Under each front motor of a drone hangs a pod that is open below. This part closes it, and it carries the speed controller and a rod antenna. Two per aircraft, 300 a year.

From the motor's axis, with x outward along the arm:
- the pod's box spans x -46 to 26 and is 48 wide, with M2.5 threads at (-42, ±20) and (21, ±19);
- the plastic shroud has posts for 2.2 tapping screws at (30.5, ±12.5);
- the controller, 40 x 28, is centred at x 3 and has M2.5 threads in its base at (17, 9) and (-11, -9);
- the antenna's type N bulkhead socket, thread 5/8-24, sits at (-31, 0).

The controller has no other way to lose its heat. The antenna weighs under 0.1 kg and is 230 long. Rain will get in and has to get out. When the aircraft stands level, the arm and its pod rise 1.5 degrees outward.

Heat settles the material. The controller lies flat on the floor, so the floor is its heat sink and has to be metal: 6061 sheet, 1.5 thick, with the air outside on its other face. Everything is a flat outline with holes, so it is cut by laser, deburred and anodised.

The plate is 81 long and 52 wide. It overlaps the pod's box by 2 on each flank and tapers outward to reach the shroud's two posts, so the same plate holds the shroud's lower edge. Four M2.5 screws fix it to the pod, and two more hold the controller from below. It can hang from its leads while they are plugged in.

The antenna's socket passes a 16.2 hole and is clamped by its own nut. Two 3 mm holes at (0, ±19) drain the pod beside the controller, but they miss its low end. With the arm's rise of 1.5 degrees, water runs to the box's inboard wall and would stand 1.1 deep there before it reached them. So two more holes, of 5 mm, at (-40, ±12) let it out within 1 of that wall; they clear the antenna's nut, 19 across flats, by 1.5.

The model, in build123d:

```python
"""Front pod floor."""

from build123d import *

SIDES = (1, -1)
DOWN = (0, 0, -1)
HANG = (Align.CENTER, Align.CENTER, Align.MAX)
CLEAR = {2: 2.4, 2.5: 2.9, 3: 3.4, 4: 4.5, 5: 5.5}


def facing(x, y, z, way):
    """A place on a face, its Z pointing out of the material: where a hole starts and a screw's head bears."""
    return Location(Plane((x, y, z), z_dir=way))


def sunk(places, depth):
    return [place * Pos(0, 0, -depth) for place in places]


POD_FLOOR = -12
FLOOR_T = 1.5
TUBE_END = -46
BOX_HALF = 24
FLOOR_Z = POD_FLOOR - FLOOR_T
FLOOR_SCREWS = [facing(x, s * y, FLOOR_Z, DOWN) for x, y in ((-42, 20), (21, 19)) for s in SIDES]
SHROUD_SCREWS = [facing(30.5, s * 12.5, FLOOR_Z, DOWN) for s in SIDES]
ESC_X = 3
ESC_SCREWS = [facing(ESC_X + s * 14, s * 9, FLOOR_Z, DOWN) for s in SIDES]
AERIAL_X, AERIAL_HOLE = -31, 16  # type N bulkhead socket, 5/8-24
DRAIN_D = 3
LOW_DRAIN_X, LOW_DRAIN_Y, LOW_DRAIN_D = -40, 12, 5  # at the pod's inboard end, where the arm's rise sends the water


def drill(places, d, depth, start=0):
    with Locations(*sunk(places, start)):
        Cylinder(d / 2, depth - start, align=HANG, mode=Mode.SUBTRACT)


def outline(points, plane=Plane.XY):
    """A sketch through corners (u, v) or (u, v, radius)."""
    with BuildSketch(plane) as sketch:
        Polygon(*[p[:2] for p in points], align=None)
        for p in points:
            if len(p) > 2:
                fillet(sketch.vertices().sort_by_distance((*p[:2], 0))[0], p[2])
    return sketch.sketch


def both_flanks(points):
    return points + [(p[0], -p[1], *p[2:]) for p in points[::-1]]


def prism(points, plane, start, end, mode=Mode.ADD):
    extrude(outline(points, plane.offset(start)), end - start, dir=plane.z_dir, mode=mode)


aerial = True

with BuildPart() as floor:
    prism(both_flanks([(TUBE_END, BOX_HALF + 2, 5), (24, BOX_HALF + 2, 10), (35, 12, 6)]), Plane.XY, FLOOR_Z, POD_FLOOR)
    drill(FLOOR_SCREWS + ESC_SCREWS, CLEAR[2.5], FLOOR_T)
    drill(SHROUD_SCREWS, 2.6, FLOOR_T)
    drill([facing(0, s * 19, FLOOR_Z, DOWN) for s in SIDES], DRAIN_D, FLOOR_T)
    drill([facing(LOW_DRAIN_X, s * LOW_DRAIN_Y, FLOOR_Z, DOWN) for s in SIDES], LOW_DRAIN_D, FLOOR_T)
    if aerial:
        drill([facing(AERIAL_X, 0, FLOOR_Z, DOWN)], AERIAL_HOLE + 0.2, FLOOR_T)

result = floor.part
```
